A robot's leg, folded from 0.1 mm plastic film, hangs on a 0.8 mm steel crank pin. The pin turns right round inside the leg at up to 6.25 turns/s, and bare steel on the edges of thin film would wear them. Design the bearing piece between the two.

Taking the leg's mid-plane as datum, the pin is free from 2.0 mm on one side to 2.0 mm on the other; fixed stops on the pin close both ends. The leg's holes are slots 1.3 mm wide, in two slanted faces. In walking, the side load stays below about 0.5 N. The piece has to come off by hand when a leg is changed. No oil, because it would creep onto the film. 80 a year, for dry rooms.

With no oil and half a newton, a plain sleeve of PTFE is enough: the pin's surface moves at only π × 0.8 × 6.25 = 16 mm/s. I cut it from thin sleeving, so it needs no tooling.

The bore is 0.85 mm, which runs freely on the 0.8 mm pin. The outside is 1.15 mm, so it passes the 1.3 mm slots with 0.15 mm to spare. The pin can then turn inside a smooth tube while the film's edges rest on the outside.

It is 3.8 mm long in the 4.0 mm space. That spans both faces of the leg, and leaves 0.1 mm at each end so that the stops don't clamp it. Nothing fastens it. With the outer stop off, it slides out along the pin.

The model, in CadQuery:

```python
"""Pin bush. z runs along the pin; z = 0 is the bush's inner end, 1.9 mm from the leg's mid-plane."""

import cadquery as cq

BUSH_D, BUSH_BORE, BUSH_L = 1.15, 0.85, 3.8

result = cq.Workplane("XY").circle(BUSH_D / 2).circle(BUSH_BORE / 2).extrude(BUSH_L)
```
